We need a housing that joins motor, lamps and leg to the end of a boom on a toy quadcopter, 400,000 a year.

Datum: the motor's axis where it crosses the boom's axis; y along the boom, z up. The boom is a tube 10 mm across that ends at y = 12. A lamp board, 21.2 mm across and 0.6 mm thick, lies at z = 3.8. A light ring rests on your rim, 24 mm across, at z = 7.5, and enters it with 21.7 mm. The motor's three M1.6 threads are on a 9 mm circle and are reached from below; its shaft needs a 4 mm opening. Motor and lamp leads go down and into the boom. A lamp on the board at y = -8 shines down into the leg.

The leg's collar, 21.6 mm across, enters from below and rises 3 mm from z = -4.5. Towards the boom it is open, 13.8 mm wide. Opposite the boom it has a window 5 mm wide, up to z = -3. Its tab has a screw hole at y = 18, top face z = -7.7, in a recess 3.9 mm across. The screw is a flat-ended 1.4 × 4, whose end enters a 1.5 mm hole in the boom's underside.

A landing pushes the leg up with 20 N.

The landing decides the boom joint. 20 N acts 18 mm from the middle of a 12 mm socket, so the tube pries with about 20 × 18/8 = 45 N at either end. A bonded socket with walls of about 1.25 mm takes that in ABS, which also bonds well and moulds cheaply in detail.

The body is a 24 mm cup with walls of about 1 mm and a floor 1 mm thick across its middle. The lamp board lies on the floor, and three screws from below pull motor, ring and board down on it together. A slot in the floor passes the leads into a 6 mm way to the boom, and another, opposite, lets the lamp shine down into the leg.

The leg needs only one screw. Opposite the boom a lug, about 1 mm high, catches the leg's window, and a boss under the socket takes the screw at y = 18.

The mould parts on the boom's axis, with one slide for the socket.

The model, in FreeCAD:

```python
"""Pod. Origin: on the motor's axis at the ground, 54 mm below the brief's datum."""

import math
import FreeCAD as App
import Part
from FreeCAD import Vector

WALL = 1.0
DRAFT, SHUT_OFF = 0.6, 3  # the edges of windows lean more, where the halves of a mould shut on each other
CORNER_R = 0.5
SCREW_SIZES = {1.7: dict(pilot=1.3, clear=1.9, head=3.6, boss=3.6), 1.4: dict(pilot=1.1, clear=1.6, head=3.0, boss=3.2)}
BOOM_Z = 54
BOOM_D = 10
TUBE_PLAY = 0.1
BOOM_WINDOW = 6
POD_R, POD_BORE, POD_Z, POD_FLOOR = 12, 11, (49.5, 61.5), 56.8
SOCKET_R, SOCKET_Y, POD_SCREW = 6.3, (12, 24), Vector(0, 18, 45.3)
HOOK_HALF = 2.2
HOOK_REACH = 10.1
HOOK_Z = 50.7
MOTOR_PCD = 9
MOTOR_CLEAR = 1.8
LEAD_HOLE, LAMP_Y = (0, 8), -8


def sin(degrees):
    return math.sin(math.radians(degrees))


def cos(degrees):
    return math.cos(math.radians(degrees))


def tan(degrees):
    return math.tan(math.radians(degrees))


UP, DOWN = Vector(0, 0, 1), Vector(0, 0, -1)
RIGHT, AFT = Vector(1, 0, 0), Vector(0, 1, 0)
LIGHT_Z = POD_FLOOR + WALL
MOTOR_HOLES = [(MOTOR_PCD / 2 * cos(a), MOTOR_PCD / 2 * sin(a)) for a in (30, 150, 270)]


def pin(at, way, d, length, draft=0.0):
    """A peg or core pin, d across at its foot, that narrows by the draft."""
    if draft:
        return Part.makeCone(d / 2, d / 2 - length * tan(draft), length, at, way)
    return Part.makeCylinder(d / 2, length, at, way)


def bore(at, way, length, size, name, draft=0.0):
    return pin(at, way, SCREW_SIZES[size][name] + length * tan(draft), length, draft)


def rib(xs, ys, root, tip, draft=DRAFT):
    """A drafted block with the given sizes at its root."""
    ends = []
    for z, k in ((root, 0), (tip, abs(tip - root) * tan(draft))):
        corners = [Vector(xs[0] + k, ys[0] + k, z), Vector(xs[1] - k, ys[0] + k, z),
                   Vector(xs[1] - k, ys[1] - k, z), Vector(xs[0] + k, ys[1] - k, z)]
        ends.append(Part.makePolygon(corners + corners[:1]))
    return Part.makeLoft(ends, True, True)


def turned(profile, plane=App.Placement()):
    """A profile of (radius, height) turned about the plane's normal."""
    points = [Vector(r, 0, h) for r, h in profile]
    face = Part.Face(Part.makePolygon(points + points[:1]))
    return face.revolve(Vector(0, 0, 0), UP, 360).transformed(plane.toMatrix())


def rounded(room, z, radius=CORNER_R):
    """A room whose rim at height z is rounded, so that the walls round it meet in a radius."""
    rim = [e for e in room.Edges if isinstance(e.Curve, Part.Circle) and abs(e.CenterOfMass.z - z) < 0.01]
    return room.makeFillet(radius, rim)


def slot(y, length, width):
    """A slot along x through the floor, with its overall sizes."""
    r, x = width / 2, (length - width) / 2
    z = POD_FLOOR
    edges = [
        Part.LineSegment(Vector(-x, y - r, z), Vector(x, y - r, z)).toShape(),
        Part.Arc(Vector(x, y - r, z), Vector(x + r, y, z), Vector(x, y + r, z)).toShape(),
        Part.LineSegment(Vector(x, y + r, z), Vector(-x, y + r, z)).toShape(),
        Part.Arc(Vector(-x, y + r, z), Vector(-x - r, y, z), Vector(-x, y - r, z)).toShape(),
    ]
    return Part.Face(Part.Wire(edges)).extrude(UP * WALL)


SOCKET = App.Placement(Vector(0, 0, BOOM_Z), App.Rotation(RIGHT, -90))


def pod_core():
    r = (BOOM_D + TUBE_PLAY) / 2
    socket = turned([(0, SOCKET_Y[0]), (r - 0.02, SOCKET_Y[0]), (r + 0.1, SOCKET_Y[1] - 0.3), (r + 0.3, SOCKET_Y[1]), (0, SOCKET_Y[1])], SOCKET)
    return socket.fuse(pin(Vector(0, SOCKET_Y[0], BOOM_Z - 0.4), AFT * -1, BOOM_WINDOW, 2, DRAFT))  # the way for the leads and the lamp's plug


def hook_core():
    """Reaches down through the pod's floor to the top of the lug."""
    block = rib((-HOOK_HALF - 0.6, HOOK_HALF + 0.6), (-12, LAMP_Y), LIGHT_Z, HOOK_Z, draft=SHUT_OFF)
    return block.common(pin(UP * LIGHT_Z, DOWN, 2 * POD_BORE - 0.04, 10, DRAFT))


low, high = POD_Z
below = turned([(0, low - 3), (POD_BORE + 0.25, low - 3), (POD_BORE + 0.2, low), (POD_BORE, low + 0.3), (POD_BORE - 0.07, POD_FLOOR), (0, POD_FLOOR)])
above = pin(UP * high, DOWN, 2 * (POD_R - 1.05), high - LIGHT_Z, 1)

pod = turned([(0, low), (POD_R - 0.06, low), (POD_R, BOOM_Z), (POD_R - 0.1, high), (0, high)])
pod = pod.fuse(turned([(0, 10.5), (SOCKET_R + 0.3, 10.5), (SOCKET_R, 15), (SOCKET_R, SOCKET_Y[1]), (0, SOCKET_Y[1])], SOCKET))
pod = pod.fuse(pin(POD_SCREW + UP * WALL, UP, 3.6, 3, -DRAFT)).removeSplitter()
for room in (rounded(below, POD_FLOOR),
             rounded(above, LIGHT_Z, CORNER_R / 2),  # the light board lies close to the upper corner
             pod_core(), bore(POD_SCREW, UP, 5, 1.4, "pilot")):
    pod = pod.cut(room)

holes = [pin(UP * POD_FLOOR, UP, 4, WALL)]
holes += [pin(Vector(x, y, POD_FLOOR), UP, MOTOR_CLEAR, WALL) for x, y in MOTOR_HOLES]
holes += [slot(LEAD_HOLE[1] - 0.7, 11, 4), slot(LAMP_Y - 0.2, 7, 3.4)]
for hole in holes:
    pod = pod.cut(hole)

pod = pod.fuse(rib((-HOOK_HALF, HOOK_HALF), (-POD_BORE - 0.4, -HOOK_REACH), POD_FLOOR, low + 0.15)).removeSplitter()  # the lug, and a pad up to the floor
pod = pod.cut(hook_core()).removeSplitter()

result = pod
Part.show(result)
```
